- Part of a sliding carrier in a rock drill's feed. It joins a flat bar, 50 × 10 mm, to a cover strip above it; between the two turns a rope sheave.
- Datum: the sheave's axis, distances forward along the bar.
- Sheave: 125 mm across and 29.5 thick. It lies flat on the bar and needs 0.5 mm of play between bar and strip.
- The strip is 8 thick and reaches to 110 forward.
- A post stands on the bar, its rear face at 205.
- Below the bar hangs a cylinder, held by two M16 bolts from above, at 132 and 182.
- Ropes run forward on both sides, 59 mm from the middle.
- The ropes pull the sheave forward with up to 39 kN; strip and bar share this.
- 60 a year.

The rib is the spacer that puts the sheave's pin in double shear: it holds the strip exactly one sheave plus play above the bar. So it is 30 mm thick. The plate must not be under gauge, or the sheave would bind.

It starts 65 mm from the axis, 2.5 clear of the sheave's rim, and runs 140 mm to the post, where it can be welded on. The strip overlaps its first 45 mm and passes its share of the 39 kN into it there. From the rib the pull goes through two 18 mm holes and their M16 bolts into the cylinder, by the shortest way.

At 40 mm it is 10 narrower than the bar, which leaves a ledge of 5 on each side for the weld, well inside the ropes. S355, laser-cut with both holes in one setting.

CAD program (CadQuery, mm):

```python
"""Rear feed rib. The sheave's axis is at x = 75, and x runs forward; z = 0 is the top of the bar."""

import cadquery as cq


def pair(half, middle=0):
    return (middle - half, middle + half)


CLEAR = {5: 5.5, 6: 6.6, 8: 9, 10: 11, 12: 14, 16: 18, 20: 22}
SADDLE_X = (232, 1842)
SHEAVE_X = (75, 2705)
SADDLE_BOLT_X = [x + u for x in SADDLE_X for u in pair(25)]
FEED_RIB_T = 30
SHEAVE_ROOM = 65
DRUM_X = 240
STEADY_X = 2875
POST_BAR, SLIDE_POST = (40, 50), 60
SLIDE_POST_X = (DRUM_X + SLIDE_POST, STEADY_X - SLIDE_POST)

start = SHEAVE_X[0] + SHEAVE_ROOM
end = SLIDE_POST_X[0] - POST_BAR[0] / 2
bolts = SADDLE_BOLT_X[:2]

result = (
    cq.Workplane("XY")
    .moveTo((start + end) / 2, 0)
    .rect(end - start, 40)
    .pushPoints([(x, 0) for x in bolts])
    .circle(CLEAR[16] / 2)
    .extrude(FEED_RIB_T)
)
```
